- Seals a motor's power cable outlet, both against the housing and round the cable.
- Datum: the housing's flat side, midway between the outlet's two screws, which are ±13 mm across; x runs forward.
- Housing: window for the cable's plug, 13.8 mm across by 6 mm, centred at x = 1.7.
- Outlet: its foot stops 0.8 mm above the flat, on side rails whose inner faces are ±10.2 mm across; it ends at x = -8.4.
- Cable: 6 mm, runs along x with its axis 5.4 mm above the flat. The outlet arches over it at 4.2 mm radius, up to x = 8.
- A cable clamp begins at x = 8.1 and takes all pull.
- IP64, warm housing. Fitted to the lead beforehand.
- 20,000 a year.

Two joints meet here, a flat one and a round one. Separate seals would leak where they touch, so one moulded piece of nitrile rubber does both.

The sheet is 1 mm thick and is squeezed to 0.8 mm, a fifth. It is 19.6 mm wide, which leaves 0.4 mm to each rail for the rubber to bulge into. The screws lie outside it, so it has no screw holes. Its window matches the housing's.

At the front a gland rises round the cable, 2.7 mm long. Its bore of 5.7 mm grips the 6 mm jacket, and its outside is 4.4 mm in radius under an arch of 4.2 mm. Over the cable and beside it the rubber, 1.55 mm thick, is pressed into 1.2 mm, again about a fifth. Under the cable a round bore would fall short: 2.55 mm of rubber would be pressed into 2.4 mm, only 6%, which the spread of cable and moulding can use up. So the floor of the bore is raised by 0.45 mm, and 3 mm is pressed into 2.4 mm, a fifth there too. This leaves the bore 5.25 mm high. The gland ends at x = 7.9, just clear of the clamp.

CAD program (build123d, mm):

```python
"""Power gasket. Its gland seals on the cable's jacket, behind the clamp"""

import math
from build123d import *

WINDOW_W, WINDOW_H, WINDOW_R, WINDOW_AT = 13.8, 6, 1.5, 6.7  # for the motor plug
GASKET_T, GASKET_SET = 1, 0.8  # free, and squeezed to the height of the rails on which the outlets seat
POWER_RAIL_Y = 10.2
GASKET_BULGE = 0.4
POWER_AT = 5  # above the housing's rear end
POWER_BOTTOM = -8.4
POWER_CABLE_H = 4.6
GLAND_FROM, GLAND_BORE, GLAND_R, GLAND_SQUEEZE = 5.2, 5.7, 4.2, 0.2  # the rubber round the cable is squeezed by about a fifth
GLAND_RISE = 0.45  # of the bore's floor, for the thicker rubber under the cable
CLAMP_FROM = 8
CLAMP_PLAY = 0.1


def both_sides(corners):
    """Corners above the x axis, from +x to -x, and their mirror images."""
    return corners + [(x, -y, *rest) for x, y, *rest in reversed(corners) if y]


def outline(corners, plane=Plane.XY):
    """A face through corners (x, y) or (x, y, radius)."""
    area = sum(a[0] * b[1] - a[1] * b[0] for a, b in zip(corners, corners[1:] + corners[:1]))
    with BuildSketch() as face:
        Polygon(*[c[:2] for c in corners[:: 1 if area > 0 else -1]], align=None)
        for radius in sorted({c[2] for c in corners if c[2:]} - {0}):
            spots = [c[:2] for c in corners if c[2:] == (radius,)]
            fillet([v for v in face.vertices() if any(math.dist((v.X, v.Y), s) < 1e-4 for s in spots)], radius)
    return plane * face.sketch


def window(plane):
    """The opening for the motor plug, on a plane whose x runs up the motor."""
    with BuildSketch() as opening:
        RectangleRounded(WINDOW_H, WINDOW_W, WINDOW_R)
    return plane * opening.sketch


def gland_arch(r, x, z):
    """The end view, at x, of the arch round the power cable, whose axis lies at z."""
    return outline([(r + 0.3, 0), (r, z + r, r - 0.3), (-r, z + r, r - 0.3), (-r - 0.3, 0)], Plane.YZ.offset(x))


GLAND_START = Plane((GLAND_FROM, 0, GASKET_SET + POWER_CABLE_H), x_dir=(0, 1, 0), z_dir=(1, 0, 0))

side, end = POWER_RAIL_Y - GASKET_BULGE, CLAMP_FROM - CLAMP_PLAY
with BuildPart() as gasket:
    extrude(outline(both_sides([(end, side, 0.6), (POWER_BOTTOM, side, 0.6)])), GASKET_T)
    extrude(gland_arch(GLAND_R + GLAND_SQUEEZE, GLAND_FROM, GLAND_START.origin.Z), end - GLAND_FROM)
    with BuildSketch(GLAND_START):
        Circle(GLAND_BORE / 2)
        with Locations((0, GLAND_RISE)):
            Circle(GLAND_BORE / 2, mode=Mode.INTERSECT)  # raises the floor and leaves the roof
    extrude(amount=end - GLAND_FROM, mode=Mode.SUBTRACT)
    extrude(window(Plane((WINDOW_AT - POWER_AT, 0, 0))), GASKET_T, mode=Mode.SUBTRACT)

result = gasket.part
```
